One support has to carry a small servo, with a sensor head on top, above a circuit board. Measure from the board's upper face at the mounting hole.

The board is 1.6 thick with a 2.2 hole, open from below. The servo's ear is 2.4 thick, also with a 2.2 hole, open from above. Its body hangs 15.9 below the ear's underside, and the nearest body face is only 2.5 from the hole's centre. A socket 8.5 high stands on the board beneath the servo and must stay clear.

If the car pushes at a wall, 3 N acts level, 61 above the board. Turning the head puts 0.05 N m of twist into the support, and a blocked head 0.15. A plug pressed onto the head brings 30 N down, 25 from the hole on the servo's side. It's used indoors, and pupils assemble it. 20,000 a year.

The height follows from what is stacked beside it: 15.9 of servo over 8.5 of socket is 24.4, so a length of 25 leaves 0.6.

Hexagon brass bar, 4.5 across flats, gives pupils something to grip and cuts freely. Turned to the servo, a flat stands 2.25 from the centre and clears the body by 0.25. A corner, at 2.6, would foul it.

Both ends are tapped M2 for 6 mm, in blind holes drilled 1.6 to a depth of 7.5. A 6 mm screw reaches 4.4 into the foot and 3.6 into the top.

The plug bends the foot most: 30 N × 25 mm = 750 N mm, about 80 MPa in the tapped section, which brass stands. Twist is held only by friction under the end faces, and 0.05 N m needs about 160 N of screw tension; a blocked head may slip. The bar is sawn, then each end is faced, chamfered, drilled and tapped in a collet.

The part in CadQuery (millimetres):

```python
"""Servo post."""

import math
import cadquery as cq

POST_H, POST_AF, POST_THREAD, POST_THREAD_L = 25, 4.5, 2, 6
POST_DRILL, POST_DRILL_L, POST_CHAMFER = 1.6, 7.5, 0.3

point = POST_DRILL / 2 / math.tan(math.radians(59))
end = [
    (POST_AF / 2, 0),
    (POST_THREAD / 2, 0),
    (POST_THREAD / 2, POST_THREAD_L),
    (POST_DRILL / 2, POST_THREAD_L),
    (POST_DRILL / 2, POST_DRILL_L),
    (0, POST_DRILL_L + point),
]
profile = [
    *end[::-1],
    (POST_AF / 2 + 2 * POST_CHAMFER, 2 * POST_CHAMFER),
    (POST_AF / 2 + 2 * POST_CHAMFER, POST_H - 2 * POST_CHAMFER),
    *[(r, POST_H - z) for r, z in end],
]
turned = cq.Workplane("XZ").polyline(profile).close().revolve(360, (0, 0, 0), (0, 1, 0))

post = (
    cq.Workplane("XY")
    .polygon(6, POST_AF / math.cos(math.radians(30)))
    .extrude(POST_H)
    .intersect(turned)
)

result = post
```
